This is the top half of a 124 g toy quadcopter's body, 300,000 a year, used outdoors down to -10 °C; heights are from the seam, distances from the craft's middle along each diagonal arm. The lower half ends in round pods of 15.5 mm radius about rotors at 113.1 mm, has a lip 1 mm high set 0.7 mm inside its outline, with gaps from 38 to 108 mm and beyond 119 mm, and offers screw holes at 48.5 and 125.7 mm on the arm's line and at 76 and 100.4 mm, 7.7 mm either side; the bosses meet their seats 5 mm above the seam at 48.5 mm, 2 mm below it at 125.7 mm and level with it elsewhere. Each arm holds a warm 8.5 mm motor at 102.3 mm whose can reaches 15 mm up and whose terminal, 3.6 mm wide across the arm, 16.6 mm, and a 5.8 mm bearing column at the rotor that reaches 9.5 mm, under blades sweeping at 22 mm, and takes a propeller guard that sees 5 N at its rim, with two 2.8 mm square pegs 8.2 mm either side of the rotor, whose toes hook 1.4 mm inboard, and a screw at 125.7 mm. A light board at 78 mm, its top 6.2 mm below the seam and rising outward at 11°, must be held down on its lens.

Weight and frost decide the material: a high-flow impact copolymer of polypropylene, moulded with a 0.7 mm skin. From the dome to a pod's tip it flows about 130 mm, or 185 wall thicknesses, which rules out stiffer-flowing plastics at this wall.

A 0.5 mm skirt passes outside the lower half's lip with 0.2 mm of play. A tapered turret covers each motor, 18.6 mm high and so more than 3 mm under the blades. Its slots and the arms' vents let heat out, and all are cut straight down, so they need no slides in the mould. The raised bands round the arms' necks run right down to the seam, where they stand 0.3 mm out past the lower half. Bands that ended 1.4 mm above the seam would stand about 0.2 mm out past the rim below, an undercut that catches in the mould's upper half.

The screw bosses are 2.9 mm across and, but for the tip's, cored up to the skin to lessen sink marks; their walls, about 1 mm where they meet the 0.7 mm skin, can still leave faint ones. At the pod's tip one boss has a pilot right through, for the body's screw from below and the guard's from above. Collars 2.6 mm deep surround the peg slots, and the toes hook under their inboard walls. A gusset ties each collar to the pod's side.

The part in build123d (millimetres):

```python
"""Upper shell, in its place on the craft: z = 0 is the ground that the craft stands on, the seam lies at z = 77, and the nose points to -y."""

import functools
import math
from bisect import bisect
from build123d import *

ROTOR_PITCH = 160
ARM = ROTOR_PITCH / math.sqrt(2)
ARM_ANGLES = {"front left": -45, "rear left": 45, "rear right": 135, "front right": 225}
DRAFT, BOSS_DRAFT = 0.6, 1
PILOT_D = 1.1
MODULE = 0.3
PINION_TEETH = 10
WHEEL_TEETH = 62
CENTRES = MODULE * (PINION_TEETH + WHEEL_TEETH) / 2
MOTOR_R = ARM - CENTRES
MOTOR_L = 20
MOTOR_Z = 72
KEEPER_D = 1.4
KEEPER_T = 2.7
COLUMN_D = 5.8
SKIN = 0.7  # polypropylene: the thinnest ABS that can be moulded, 0.9, would add 14 g to the body's two halves together, more than the rotors have to spare
WALL, SEAM, POD_R, LEAN = 0.9, 77, 15.5, 0.04
SKIRT = 0.5
LIP_H = 1
NECK = ((72, 12.3), (89, 10.2), (96, 10.3), (101, 11.7), (105, 13.5), (109, 14.95), (ARM, POD_R))
END_RIM = ((28, 28), (38, 21), (53, 15.8), *NECK)
SIDE_RIM = ((25, 25), (36, 19), (53, 15.3), *NECK)
POD_TOP = 85
CROWN = ((0, 97), (20, 95.4), (36, 92.2), (52, 89.4), (75, 86.8), (95, 85.3), (ARM, 84.9), (ARM + POD_R, 84.9))
KEEL = ((0, 55.5), (25, 56), (40, 58), (55, 61.5), (72, 65.9), (90, 68.9), (102, 69.4), (ARM, 69.4), (ARM + POD_R, 69.4))
CROWN_FULL, KEEL_FULL = 2.6, 2.8
FAN_END, STATIONS = 85, (*(k / 20 for k in range(16)), 0.79, 0.83, 0.86, 0.89, 0.92, 0.95, 0.975, 1)
TURRET_R, TURRET_TOP, TURRET_BASE_D, TURRET_TOP_D, TURRET_EDGE = MOTOR_R - 0.5, 95.6, 15, 12, 2.4
TURRET_SLOT_ANGLE, TURRET_SLOT_W, TURRET_SLOT_Z, TURRET_SLOT_IN = 130, 1.6, 87, 4.7
VENTS_R, VENT_W, VENT_T, VENT_Z = (49, 52, 55), 1.4, 10, 82.5
BAND_R, BAND_W, BAND_H = 86, 2, 0.3  # a raised band over each neck
SLIT_AT, SLIT, SLIT_ANGLE = (6.5, -21), (1.1, 5), 20  # over the nose
TIP_SCREW = (ARM + 12.6, 0)
EAR_SCREWS = ((100.4, 7.7), (100.4, -7.7))
MID_SCREWS = ((76, 7.7), (76, -7.7))
ROOT_SCREW = (48.5, 0)
SHELL_SCREWS = (TIP_SCREW, *EAR_SCREWS, *MID_SCREWS, ROOT_SCREW)
SHELL_BOSS_D = 2.9
ROOT_RISE = 5
TIP_DROP = 2
SCREW_RISE = {at: {ROOT_SCREW: ROOT_RISE, TIP_SCREW: -TIP_DROP}.get(at, 0) for at in SHELL_SCREWS}
RIB_T = 0.7
LIGHT_R, LIGHT_Z, LIGHT_TILT, FINGER = 78, 69.2, 11, (2.4, 0.75)
LENS_T = 0.8
STRIP = (27, 5, 0.8)
PROP_TOP = 105
SPOKE_ROOT = (1.5, 8.2)
ROOT_BACK = -0.5
GUARD_BOSS_D = 4.8
PEG = (2.8, 2.8)
TOE = (1.4, 1.7)
PEG_PLAY = 0.1
COLLAR_H = 2.6
PEG_SLOT = (ROOT_BACK - PEG_PLAY, ROOT_BACK + PEG[0] + TOE[0] + PEG_PLAY)
LOW = (Align.CENTER, Align.CENTER, Align.MIN)
ARMS = [Rot(0, 0, angle) for angle in ARM_ANGLES.values()]
LIGHT = Location((LIGHT_R, 0, LIGHT_Z), (0, -LIGHT_TILT, 0))


def pin(d, z0, z1, draft=0, mode=Mode.ADD):
    """A round boss or hole along z, d across at z0, that widens toward z1 by its draft."""
    far = d + 2 * abs(z1 - z0) * math.tan(math.radians(draft))
    with Locations((0, 0, min(z0, z1))):
        if draft:
            Cone(*((d / 2, far / 2) if z1 > z0 else (far / 2, d / 2)), abs(z1 - z0), align=LOW, mode=mode)
        else:
            Cylinder(d / 2, abs(z1 - z0), align=LOW, mode=mode)


def block(x, y, z, draft=0, mode=Mode.ADD):
    """A block between two values each of x, y and z, at size at its first z, that widens toward the second by its draft."""
    grow = abs(z[1] - z[0]) * math.tan(math.radians(draft))
    (x0, x1), (y0, y1) = sorted(x), sorted(y)
    ends = [Wire.make_polygon([(x0 - g, y0 - g, h), (x1 + g, y0 - g, h), (x1 + g, y1 + g, h), (x0 - g, y1 + g, h)]) for g, h in zip((0, grow), z)]
    add(Solid.make_loft(ends, ruled=True) if draft else Solid.make_box(x1 - x0, y1 - y0, abs(z[1] - z[0]), Plane((x0, y0, min(z)))), mode=mode)


def drafted(sketch, amount, draft):
    """The sketch extruded along its normal (against it, if the amount is negative), narrowing by its draft."""
    solids = []
    for face in sketch.faces():
        way = face.normal_at() * math.copysign(1, amount)
        prism = Solid.extrude(face, way * abs(amount))
        solids.append(prism.draft([f for f in prism.faces() if abs(f.normal_at().dot(way)) < 0.01], Plane(face.center(), z_dir=way), draft))
    return solids


def about(middle, size):
    return middle - size / 2, middle + size / 2


@functools.cache
def fair(rows, first=0):
    """A fair curve through rows of (x, y) that starts at the slope first and ends level; it gives y and the slope at any x."""
    line = Edge.make_spline([Vector(*row) for row in rows], [Vector(1, first).normalized(), Vector(1, 0)])
    points = [line.position_at(k / 400) for k in range(401)]
    places = [p.X for p in points]

    def at(x):
        k = min(max(bisect(places, x), 1), 400)
        a, b = points[k - 1], points[k]
        slope = (b.Y - a.Y) / (b.X - a.X)
        return a.Y + slope * (x - a.X), slope

    return at


def flank(along, side, ridge, full, inset):
    """Half a section of an arm, from rim to ridge; along runs from 0 at the waist to 1 at the rotor. The sections fan out toward the middle of the craft."""
    rows = END_RIM if side > 0 else SIDE_RIM
    waist = SIDE_RIM[0][0]
    r = waist + (ARM - waist) * along
    rim_r = r + (rows[0][0] - waist) * max(1 - 1.5 * along, 0) ** 2
    width, slope = {0: (rim_r, -1), 1: (POD_R, 0)}.get(along) or fair(rows, -1)(rim_r)
    rim = Vector(rim_r, width) - Vector(-slope, 1).normalized() * inset
    u = (r - waist) / (FAN_END - waist)
    spine = Vector(r if u > 1 else FAN_END * u * u * (3 - 2 * u) + (FAN_END - waist) * u * (1 - u) * (0.3 - 1.3 * u), 0)
    points = []
    for k in range(13):
        c, s = math.cos(k * math.pi / 24), math.sin(k * math.pi / 24)
        c, s = (v / (c**full + s**full) ** (1 / full) for v in (c, s))
        p = spine + (rim - spine) * (c * (1 - LEAN * s))
        z, rise = fair(ridge)(p.length)
        points.append(Vector(p.X, side * p.Y, SEAM + s * (z - SEAM - inset * math.copysign(math.hypot(1, rise), z - SEAM))))
    return Edge.make_spline(points[::side], parameters=list(range(13)))


@functools.cache
def hull(ridge, full, inset):
    """The X-shaped body on one side of the seam: one arm is lofted, closed by its round pod and mirrored twice."""
    sections = [[flank(along, side, ridge, full, inset) for side in (1, -1)] for along in STATIONS]
    arm = Shell.make_loft([Wire(pair) for pair in sections]).faces()
    pod = Face.revolve(sections[-1][0], 180, Axis((ARM, 0, 0), (0, 0, -1)))
    faces = [face.rotate(Axis.Z, 45) for face in (*arm, pod)]
    for plane in (Plane.XZ, Plane.YZ):
        faces += [face.mirror(plane) for face in faces]
    skin = Shell(faces)
    rim = Wire([e for e in skin.edges() if all(abs((e @ t).Z - SEAM) < 1e-4 for t in (0, 0.5, 1))])
    return Solid(Shell([*skin.faces(), Face(rim)]))


def within_rim(*rows):
    """A solid whose side follows the rim all round, through rows of (inset, height over the seam)."""
    return Solid.make_loft([Pos(0, 0, z) * hull(KEEL, KEEL_FULL, inset).faces().filter_by(GeomType.PLANE)[0].outer_wire() for inset, z in rows], ruled=True)


def upper_body(inset):
    """The dome and the arms' backs, with a motor cover on each pod."""
    base, top = TURRET_BASE_D / 2 - inset, TURRET_TOP_D / 2 - inset
    with BuildPart() as turret:
        with BuildSketch(Plane.XZ) as half:
            Polygon((0, SEAM + 4), (base + 0.7, SEAM + 4), (base, POD_TOP), (top, TURRET_TOP - inset), (0, TURRET_TOP - inset), align=None)
            fillet(half.vertices().group_by(Axis.Y)[-1].sort_by(Axis.X)[-1], TURRET_EDGE - inset)
        revolve()
    with BuildPart() as body:
        add(hull(CROWN, CROWN_FULL, inset))
        with Locations(*[arm * Pos(TURRET_R, 0) for arm in ARMS]):
            add(turret.part)
    return body.part


def upper_openings():
    """What pierces the upper shell from outside: vents, the motor covers' slots, the holes for bearing columns and guards, and two slits over the nose."""
    with BuildPart() as arm:
        for side in (1, -1):
            for r in VENTS_R:
                block(about(r, VENT_W), (side * VENT_T, side * 2 * VENT_T), (VENT_Z, PROP_TOP), DRAFT)
            with Locations(Location((TURRET_R, 0, 0), (0, 0, side * TURRET_SLOT_ANGLE))):
                block((TURRET_SLOT_IN, TURRET_BASE_D), about(0, TURRET_SLOT_W), (TURRET_SLOT_Z, PROP_TOP), DRAFT)
            block([ARM + x for x in PEG_SLOT], about(side * SPOKE_ROOT[1], PEG[1] + 2 * PEG_PLAY), (POD_TOP - COLLAR_H - 0.5, POD_TOP + 0.5))
        with Locations((ARM, 0)):
            pin(COLUMN_D + 0.3, POD_TOP - 2, POD_TOP + 2, 1)
    with BuildPart() as cuts:
        with Locations(*ARMS):
            add(arm.part)
        with Locations(*[Location((side * SLIT_AT[0], SLIT_AT[1]), (0, 0, -side * SLIT_ANGLE)) for side in (1, -1)]):
            block(about(0, SLIT[0]), about(0, SLIT[1]), (TURRET_SLOT_Z + 3, PROP_TOP), DRAFT)
    return cuts.part


@functools.cache
def make_upper_shell():
    with BuildSketch(Plane.XY.offset(POD_TOP)) as collars:  # round the slots of the guard's pegs; the inboard wall covers a toe
        with Locations(*[(ARM + PEG_SLOT[1] + WALL, side * SPOKE_ROOT[1]) for side in (1, -1)]):
            RectangleRounded(PEG_SLOT[1] - PEG_SLOT[0] + TOE[0] + WALL + 0.2, PEG[1] + 2 * WALL, 1.2, align=(Align.MAX, Align.CENTER))
    with BuildPart() as bosses:  # cored up to the skin, but for the tip's, to lessen sink marks
        for at, rise in SCREW_RISE.items():
            with Locations(at):
                pin(SHELL_BOSS_D, SEAM + (rise or -1), TURRET_TOP, DRAFT)
                if at != TIP_SCREW:
                    pin(PILOT_D + 0.05, SEAM + (rise or -1), TURRET_TOP, -DRAFT, Mode.SUBTRACT)
        block((TIP_SCREW[0] + PILOT_D, ARM + POD_R), about(0, SHELL_BOSS_D - 1.4), (SEAM - 1, POD_TOP), DRAFT)
        extrude(collars.sketch, -COLLAR_H)
        for side in (1, -1):  # a gusset from each collar to the pod's wall
            block(about(ARM + ROOT_BACK - TOE[0] / 2, RIB_T), (side * (SPOKE_ROOT[1] + PEG[1] / 2 + 3 * PEG_PLAY), side * POD_R), (SEAM + 2 * LIP_H, POD_TOP), DRAFT)
        with Locations((MOTOR_R, KEEPER_T), (MOTOR_R, -KEEPER_T)):  # they keep the motor down and, beside its terminal, from turning
            pin(KEEPER_D, MOTOR_Z + MOTOR_L + 0.2, TURRET_TOP, BOSS_DRAFT)
    with BuildPart() as room:
        add(upper_body(SKIN))
        add(within_rim((SKIRT, 0), (SKIRT + 0.1, LIP_H + 0.2)))
        with Locations(*ARMS):
            add(bosses.part, mode=Mode.SUBTRACT)
    with BuildPart() as seats:  # level seats for the guard
        with Locations(TIP_SCREW):
            pin(GUARD_BOSS_D, POD_TOP, SEAM + LIP_H + 0.5, BOSS_DRAFT)
        add(drafted(collars.sketch, -COLLAR_H - 1, -3))
    with BuildPart() as finger:  # a cross of thin ribs that holds the light board and its lens down
        for along, across in (FINGER, FINGER[::-1]):
            block(about(LIGHT_R, along), about(0, across), (LIGHT_Z, fair(CROWN)(LIGHT_R)[0] - SKIN / 2), DRAFT)
        split(bisect_by=Plane(LIGHT).offset(LENS_T + STRIP[2]))
    with BuildPart() as band:  # round the arm's neck, and down to the seam, so that it leaves no undercut
        block(about(BAND_R, BAND_W), about(0, 2 * POD_R), (SEAM - 1, POD_TOP + 5))
        add(ARMS[1].inverse() * hull(CROWN, CROWN_FULL, -BAND_H), mode=Mode.INTERSECT)
    with BuildPart() as shell:
        add(upper_body(0))
        with Locations(*ARMS):
            add([seats.part, band.part])
        add(room.part, mode=Mode.SUBTRACT)
        add(upper_openings(), mode=Mode.SUBTRACT)
        with Locations(*ARMS):
            add(finger.part)
            with Locations(TIP_SCREW):
                pin(SHELL_BOSS_D, SEAM - TIP_DROP, SEAM + 1, DRAFT)
                for z in (SEAM - TIP_DROP, POD_TOP):  # one pilot for the shell's screw from below and the guard's from above
                    pin(PILOT_D - 0.05, (SEAM - TIP_DROP + POD_TOP) / 2, z, DRAFT, Mode.SUBTRACT)
    return shell.part


result = make_upper_shell()
```
